- Needed: 20,000 a year, one under each of a servomotor's two cable connectors.
- Job: keeps the leads off the metal edge where they pass from the connector into the motor.
- Datum: the pad face on which the connector's foot stands.
- Below it: a drilled hole 16 across, through a casting roof 4.0 thick at its thinnest.
- Above it: the foot, with a recess 18.2 across and 1.2 deep, then a 16 mm bore. An O-ring lies outside the recess.
- Leads: four of 1.8 mm and two of 1.3 mm, at up to 480 V, in one place; a 3.5 mm harness and two of 0.9 mm in the other. They are pulled through from below during assembly.
- The casting reaches about 110 °C.

Leads at 480 V must not chafe on a drilled aluminium edge, so the hole gets a smooth plastic lining. PA6-GF30 V0 keeps its shape at 110 °C and resists flame; a simple two-part mould forms it, parted under the rim.

The sleeve is 15.76 mm outside for the 16 mm hole and goes in by hand. It is 6.5 mm long, to cover the hole's lower edge, over which the leads are drawn and then bend; a sleeve of 3.8 mm, 0.2 mm less than the roof at its thinnest, would leave all of that edge bare. That edge lies 4.0 to 4.7 mm below the pad along most of its length, but about 6.3 mm where the drill cuts into a rib on one side, and 7 mm where it cuts into the room's side wall on the other.

At 6.5 mm the sleeve's rounded end stands past the edge everywhere but at the side wall. The hole is drilled 7 mm deep, so the rim seats on the pad, and the brake lies about 9 mm below the pad, clear of the sleeve. Only the small step that the drill leaves in the side wall then stays bare, 0.5 mm under the sleeve's end and about level with its bore; the casting's designer is asked to have its edge deburred and broken by 0.3 mm.

A rim, 17.8 mm across and 1 mm thick, sits in the foot's recess. Once the foot is screwed down the bush cannot come out, and the 0.2 mm left above the rim means that it never holds the foot off its seal.

The bore is 14 mm, with a slight taper to leave the mould. Both its edges are rounded by 0.4 mm, because the leads are drawn over them.

The model, in OpenSCAD:

```openscad
// Lead bush.

$fn = 96;

WIRE_HOLE = 16;
// lines the hole in the pad, and covers its lower edge
BUSH_ID = 14;
BUSH_L = 6.5;
BUSH_RIM_D = 17.8;
BUSH_RIM_T = 1;

eps = 0.01;

module rounded_bore_section(inner, r) {
    offset(r = r) offset(delta = -r)
        polygon([
            [inner + 0.05, BUSH_RIM_T],
            [inner - 0.05, -BUSH_L],
            [BUSH_RIM_D / 2 + 1, -BUSH_L],
            [BUSH_RIM_D / 2 + 1, BUSH_RIM_T]
        ]);
}

module lead_bush() {
    outer = WIRE_HOLE / 2 - 0.12;
    inner = BUSH_ID / 2;

    rotate_extrude()
        difference() {
            rounded_bore_section(inner, 0.4);
            // tapered outside, below the rim
            polygon([
                [outer - 0.07 * (1 + eps / BUSH_L), -BUSH_L - eps],
                [outer, 0],
                [BUSH_RIM_D / 2, 0],
                [BUSH_RIM_D / 2, BUSH_RIM_T + eps],
                [BUSH_RIM_D / 2 + 2, BUSH_RIM_T + eps],
                [BUSH_RIM_D / 2 + 2, -BUSH_L - eps]
            ]);
        }
}

lead_bush();
```
